- Turns a robot's tool flange: it joins a strain wave gear's flexible cup to the flange, and runs in a bearing and a seal.
- Datum: the flange's seat, facing down; heights run upward.
- Flange: 63 mm across, recess 31.5 H7. Its tool threads stand at 45°, 135°, 225° and 315° on a 50 mm circle, and a 6 mm dowel hole at 90°.
- Bearing: inner ring 55 mm bore, from 10 to 25 mm, eight M5 threads on a 65 mm circle.
- Lip seal: 55 mm, from 26 to 34 mm. It goes on from above and holds the gear's grease.
- Cup: seat at 36.2 mm, bore 20 mm, eight M6 screws on a 30 mm circle.
- Torque: 39 N m, 98 at peak, both ways.
- A gauge must find the zero position, from a 4 mm notch at 90° in the rim of the gear's fixed housing.
- 300 a year.

One solid piece of 42CrMo4 joins cup, bearing and flange. It has no bore and all its threads are blind, so grease has no way down through it.

It is turned, drilled from both ends and ground where bearing and seal sit. Both share one diameter, 54.98 mm. A 2 mm ramp at 30° at the top lets the seal's lip slide on.

The eight cup screws work on the smallest circle. With a friction of 0.12, each must clamp with 98 / (0.015 x 0.12 x 8) = 6.8 kN, which an M6 of class 12.9 gives.

A 31.48 mm spigot centres the flange, and a reamed 6 mm hole takes the pin that clocks it. Six M5 threads stand in pairs about 0°, 180° and 270°, clear of tool threads and dowel. The bearing's screws lie partly under the flange, so their heads are sunk. A notch in the rim serves the gauge.

The part in FreeCAD (millimetres):

```python
"""Output hub. z points up, and the flange's seat, the brief's datum, lies at z = -184."""

import FreeCAD as App
import Part
from FreeCAD import Vector
from math import cos, radians, sin, tan

PZ = Vector(0, 0, 1)
NZ = Vector(0, 0, -1)
CLEAR = {5: 5.5}
CAP_HEAD = {5: (8.5, 4)}  # ISO 4762: head, key


def polar(r, angle):
    return r * cos(radians(angle)), r * sin(radians(angle))


def ring(circle, count, start=0):
    return [polar(circle / 2, start + 360 * k / count) for k in range(count)]


def both(v, centre=0):
    return centre - v, centre + v


def level(points, z):
    return [Vector(x, y, z) for x, y in points]


RAMP, RAMP_ANGLE = 2, 30  # the lead-in of an O-ring or a seal's lip
CUP_AT = -147.8
ROLLER_AT = -174
HUB_FACE = -184
CUP_BOLTS = ring(30, 8, 22.5)
ROLLER_INNER_BOLTS = ring(65, 8, 22.5)
FLANGE_BOLTS = [polar(23, a) for middle in (0, 180, 270) for a in both(14, middle)]
TOOL_PILOT = 31.5
TOOL_DOWEL = polar(25, 90)
FLANGE_SEAL, TRACK_END = (55, 72, 8), CUP_AT - 1


def holes(at, into, d, depth):
    return [Part.makeCylinder(d / 2, depth, p, into) for p in at]


# half section: radii of the steps, with a lead-in chamfer on every outside corner
start, end = HUB_FACE - 4, CUP_AT + 3
pilot = (TOOL_PILOT - 0.02) / 2
flange = 78 / 2
seal = (FLANGE_SEAL[0] - 0.02) / 2
cup = 40 / 2
spigot = (20 - 0.02) / 2
edge = 0.5
cup_edge = 0.4

half_section = [
    (0, start),
    (pilot - edge, start), (pilot, start + edge),
    (pilot, HUB_FACE),
    (flange - edge, HUB_FACE), (flange, HUB_FACE + edge),
    (flange, ROLLER_AT - edge), (flange - edge, ROLLER_AT),
    (seal, ROLLER_AT),
    (seal, TRACK_END - RAMP), (seal - RAMP * tan(radians(RAMP_ANGLE)), TRACK_END),
    (cup, TRACK_END),
    (cup, CUP_AT - cup_edge), (cup - cup_edge, CUP_AT),
    (spigot, CUP_AT),
    (spigot, end - edge), (spigot - edge, end),
    (0, end),
]
outline = Part.makePolygon([Vector(r, 0, z) for r, z in half_section + half_section[:1]])
body = Part.Face(outline).revolve(Vector(0, 0, 0), PZ, 360)

cuts = holes(level(ROLLER_INNER_BOLTS, HUB_FACE), PZ, CLEAR[5], 10)
cuts += holes(level(ROLLER_INNER_BOLTS, HUB_FACE), PZ, CAP_HEAD[5][0] + 1, 5.4)
cuts += holes(level(FLANGE_BOLTS, HUB_FACE), PZ, 5, 8)
cuts += holes(level(CUP_BOLTS, CUP_AT), NZ, 6, 15)
cuts += holes(level([TOOL_DOWEL], HUB_FACE), PZ, 6, 7)
# a gauge lines up the notches of housing and hub at the zero position
cuts += holes([Vector(0, flange, HUB_FACE)], PZ, 4, 2.5)

result = body.cut(cuts).removeSplitter()
Part.show(result)
```
